In a motor's holding brake, this moving plate is pushed against a friction disc by springs and pulled back by an electromagnet. Radii and angles are from the motor's axis.

- Magnet: pole faces from 40 to 58 mm and from 80 to 104 mm across; travel 0.2 mm.
- Springs: six of 7.5 mm diameter on radius 46, at 15° and every 60°, 133 N each.
- Friction lining: ring 82 × 60 mm on the other side.
- Three fixed 8 mm spacers on radius 46, at 105° and every 120°, pass the plate and keep it from turning. The plate takes 10 N m.
- A lead duct with fins, 13 mm wide, passes at radius 48, 45°; its inner side is at radius 42.9.
- A circlip 36 mm across turns inside the plate.
- Axial room for the plate: 5 mm with its travel.
- Needed: 4,000 a year.

The plate closes the magnet's circuit, so it must be soft iron-like steel, and flat, because the whole travel is 0.2 mm. S235 plate, laser-cut and then ground on both faces, gives this without a press tool.

It is 4.8 mm thick, which with the 0.2 mm of travel fills the axial room. The 104 mm outside and 40 mm bore match the magnet's poles, and the bore clears the circlip by 2 mm all round.

Three notches, 8.5 mm wide and open at the rim, slide on the spacers with 0.5 mm of play. They carry the torque: 10 N m / (3 × 0.046 m) = 72 N on each. A wider notch of 16 mm at 45° clears the lead duct. All four notches end outside the lining's 41 mm radius, so the full friction face stays whole. The springs press on plain steel between them.

The part in FreeCAD (millimetres):

```python
"""Armature. Its three notches slide on the spacers, which take the braking torque."""

import math

import FreeCAD as App
import Part
from FreeCAD import Vector

EXIT_ANGLE = 45
BRAKE_D = 104
BRAKE_BORE = 40
BRAKE_PCD = 92
ARMATURE_T = 4.8
SPACER_ANGLE = 105
SPACER_D = 8
SPACER_PLAY = 0.5
CHANNEL_AT, CHANNEL_R = 50, 8  # room for the lead duct


def polar(radius, angle):
    return Vector(radius * math.cos(math.radians(angle)), radius * math.sin(math.radians(angle)), 0)


def circle_of(radius, count, first=0):
    return [polar(radius, first + 360 / count * k) for k in range(count)]


def open_slot(width, centre, way):
    """A slot whose round inner end is centred on the point given, open in the direction given."""
    r = width / 2
    top, bottom = Vector(0, r, 0), Vector(0, -r, 0)
    inner_end = Part.Arc(top, Vector(-r, 0, 0), bottom).toShape()
    sides = Part.makePolygon([bottom, Vector(2 * width, -r, 0), Vector(2 * width, r, 0), top])
    slot = Part.Face(Part.Wire([inner_end] + sides.Edges))
    slot.Placement = App.Placement(centre, App.Rotation(Vector(0, 0, 1), way))
    return slot.extrude(Vector(0, 0, ARMATURE_T))


SPACERS = circle_of(BRAKE_PCD / 2, 3, SPACER_ANGLE)
CHANNEL = polar(CHANNEL_AT, EXIT_ANGLE)

armature = Part.makeCylinder(BRAKE_D / 2, ARMATURE_T)
armature.rotate(Vector(0, 0, 0), Vector(0, 0, 1), EXIT_ANGLE)  # the seam falls in the channel
armature = armature.cut(Part.makeCylinder(BRAKE_BORE / 2, ARMATURE_T))
for k, at in enumerate(SPACERS):
    armature = armature.cut(open_slot(SPACER_D + SPACER_PLAY, at, SPACER_ANGLE + 120 * k))
armature = armature.cut(open_slot(2 * CHANNEL_R, CHANNEL, EXIT_ANGLE))

result = armature.removeSplitter()
Part.show(result)
```
